A rocker lifts a vertical drive rod by 14.7 mm; this piece joins the two. Use the rocker's pin as datum.

The pin is 11.94 mm in diameter and hardened, and sits between two rocker plates whose inner faces are 24 mm apart. It moves on an 80 mm arc about a fixed pivot, so it wanders 0.35 mm sideways while the rod stays on its line.

From above comes the rod's plunger with an M12 thread. The thread runs from 8.75 to 29.75 mm above the pin's axis. Turning the plunger must shift it by 2.5 mm either way, and a locknut 6 mm high and 18 mm across flats then secures it.

The pin pushes up with 2,440 N when the rod is raised, and draws the rod down sharply on opening. Indoor use, greased, 10,000 operations. Make 6,000 a year.

The hole must resist wear from a hardened pin, so the block is milled from 42CrMo4 bar in the heat-treated state; no hardening follows that could distort it.

It is 23 mm thick, which leaves 0.5 mm to each rocker plate, and 24 mm wide. The pin's hole is a slot, 12 mm high and 13.5 mm long. Its 1.5 mm of extra length takes the 0.35 mm of wander and leaves some for misalignment, so the rod isn't bent.

The M12 thread runs from the top into the slot. It interrupts the surface that the pin pushes on, but 11 mm of width remain. The slot's top is flat there, so the pin touches it along a line: 2,440 N / 11 mm = 222 N/mm, and the contact pressure is 0.418 x sqrt(222 x 210,000 / 5.97) = 1,170 MPa. At this thickness the heat-treated bar has a yield point of at least 650 MPa. Under a line it starts to yield at about 1.7 times that, 1,100 MPa, so the pin presses a faint track into the flat. Up to about twice the yield point, 1,300 MPa, this stops after the first operations, so the surface holds, though with little to spare. The top face lies 21.25 mm above the pin. That is the thread's upper end less 6 mm for the nut and 2.5 mm for setting. At the lowest setting the plunger still clears the pin by 0.28 mm.

CAD program (build123d, mm):

```python
"""Rod end."""

from functools import cache
from build123d import *

def polar(centre, radius, angle):
    return Vector(centre) + Vector(radius, 0).rotate(Axis.Z, angle)


ON_FACE = (Align.CENTER, Align.CENTER, Align.MIN)
ROD_END_TOP = 47
ROCKER, ROD_ARM, LINK_ARM, SPRING_ARM, ROCKER_TILT = Vector(80, 33), 80, 90, 40, 5.2  # arms
PIN_D = 12
OUTER_PAIR = 12
EYE_R = 12
ROD_PIN, LINK_PIN, OPENING_PIN = (polar(ROCKER, arm, ROCKER_TILT) for arm in (-ROD_ARM, LINK_ARM, SPRING_ARM))


def field(x0, x1, y0, y1, corner=0):
    with BuildSketch() as sketch:
        with Locations(((x0 + x1) / 2, (y0 + y1) / 2)):
            Rectangle(abs(x1 - x0), abs(y1 - y0))
        if corner:
            fillet(sketch.vertices(), corner)
    return sketch.sketch


@cache
def make_rod_end():
    """The pin's hole is a short slot, as the rocker swings on an arc."""
    top = ROD_END_TOP - ROD_PIN.Y
    with BuildPart() as end:
        with BuildSketch(Plane.XZ):
            add(field(-EYE_R, EYE_R, -EYE_R, top, 2))
            SlotCenterToCenter(1.5, PIN_D, mode=Mode.SUBTRACT)
        extrude(amount=OUTER_PAIR - 0.5, both=True)
        Cylinder(6, top, align=ON_FACE, mode=Mode.SUBTRACT)
    return end.part


result = make_rod_end()
```
